In the base of a small robot arm, the hub joins a servo's horn to the turntable above it, through the bore of a ball bearing. Heights are from the horn's face, upward.

1. Horn: 20 mm across, four M3 threads on a 14 mm circle at 0, 90, 180 and 270°. It drives with up to 1.47 N m.
2. Bearing: bore 50, inner ring 54.5 mm across its land, from z = 3 to 10. The hub carries this ring without play.
3. A loose ring, 3.5 mm thick, lies on the bearing's inner ring, and the turntable lies on that at z = 13.5.
4. Turntable: four 2.9 mm tapping screws from above on R19.5 at 45°, reaching down to z = 4.5. Its centring hole is 27.4 mm across and 4 deep, with a flat 12.7 from the axis, at 180°.
5. Five motor leads pass down through a curved slot in the turntable, 7.5 wide on R18.5, spanning 36° about 0°.
6. The arm tilts the joint with 2.2 N m.
7. 200 a year, and no machining after forming.

The hard part is a tight bearing fit on a piece that may not be machined. I print it in PETG, flange down, and give the journal twelve upright crush ribs. They stand on 50.3 mm, 0.3 over the bore, and flatten as the bearing is pressed on, which takes up the printer's scatter.

The flange is 54.5 mm across and 3 thick and carries the inner ring from below. The body stops at z = 13.0, half a millimetre short of the turntable, so the four screws clamp the bearing ring and not the hub.

A 27 mm pilot with a flat, 3.5 high, centres the turntable and lets it go on one way only. The horn's screws stand in a 21 mm well with a 6 mm floor. Their 4.5 mm holes take brass sleeves, so the clamp is metal on metal. At stall each sleeve bears 52 N over 4.5 × 6 mm, or 1.9 MPa. The lead slot runs right through.

CAD program (CadQuery, mm):

```python
"""Yaw hub. Joins the yaw horn to the turntable through the bore of the bearing 6810."""

import math
import cadquery as cq

HORN_CIRCLE = 14
HEAD_CLEAR = 6.4
PILOT = 2.3
LEAD_IN = 0.5
SEAT_GRIP = 0.3
RIB_H = 0.4
RIB_R = 1.5
RING_RIBS = 12
SLEEVE_D = 4.5
RING_BORE = 50
RING_Z = 71.5
RING_INNER_LAND = 54.5
RETAINER_T = 3
HUB_SCREW_R = 19.5
HUB_Z = RING_Z - RETAINER_T
HUB_PILOT, HUB_FLAT, HUB_WELL, HUB_FLOOR = 27, 12.5, 21, 6
WINDOW_R, WINDOW_W, WINDOW_ARC = 18.5, 7.5, 36
DISC_Z = 82


def polar(r, angle, at=(0, 0)):
    return at[0] + r * math.cos(math.radians(angle)), at[1] + r * math.sin(math.radians(angle))


def cross(r, start=0):
    return [polar(r, start + 90 * k) for k in range(4)]


def turned(*profile):
    """A solid of revolution about Z, from (radius, height) points."""
    return cq.Workplane("XZ").polyline(profile).close().revolve(360, (0, 0, 0), (0, 1, 0))


def rib_gaps(d, count, side, height):
    """What lies between the crush ribs of a bore (side 1) or a journal (side -1) whose ribs stand on the diameter d."""
    gaps = cq.Workplane("XY").circle(d / 2 + RIB_H)
    if side < 0:
        gaps = gaps.circle(d / 2 - RIB_H)
    ribs = cq.Workplane("XY").polarArray(d / 2 + side * RIB_R, 45, 360, count).circle(RIB_R).extrude(height)
    return gaps.extrude(height).cut(ribs)


def lead_window(height):
    half, r = WINDOW_ARC / 2, WINDOW_W / 2
    inner, outer = WINDOW_R - r, WINDOW_R + r
    return (
        cq.Workplane("XY")
        .moveTo(*polar(inner, -half))
        .threePointArc((inner, 0), polar(inner, half))
        .threePointArc(polar(r, half + 90, polar(WINDOW_R, half)), polar(outer, half))
        .threePointArc((outer, 0), polar(outer, -half))
        .threePointArc(polar(r, -half - 90, polar(WINDOW_R, -half)), polar(inner, -half))
        .close()
        .extrude(height)
    )


def hub_pilot(height):
    y = math.sqrt((HUB_PILOT / 2) ** 2 - HUB_FLAT**2)
    return (
        cq.Workplane("XY")
        .moveTo(-HUB_FLAT, -y)
        .threePointArc((HUB_PILOT / 2, 0), (-HUB_FLAT, y))
        .close()
        .extrude(height)
    )


journal, top = (RING_BORE + SEAT_GRIP) / 2, DISC_Z - HUB_Z - 0.5
p = turned((0, 0), (RING_INNER_LAND / 2, 0), (RING_INNER_LAND / 2, RETAINER_T), (journal, RETAINER_T), (journal, top - 0.8), (journal - 0.8, top), (0, top))
p = p.cut(rib_gaps(2 * journal, RING_RIBS, -1, top).translate((0, 0, RETAINER_T)))
p = p.union(hub_pilot(3.5).faces(">Z").edges().chamfer(LEAD_IN).translate((0, 0, top)))
p = p.cut(cq.Workplane("XY", origin=(0, 0, HUB_FLOOR)).circle(HUB_WELL / 2).extrude(top))

deck = cq.Workplane("XY", origin=(0, 0, top))
p = p.copyWorkplane(deck).pushPoints([(0, 0)]).hole(HEAD_CLEAR)
p = p.copyWorkplane(deck).pushPoints(cross(HORN_CIRCLE / 2)).hole(SLEEVE_D)
p = p.copyWorkplane(deck).pushPoints(cross(HUB_SCREW_R, 45)).hole(PILOT, 10)
p = p.cut(lead_window(20))

result = p
```
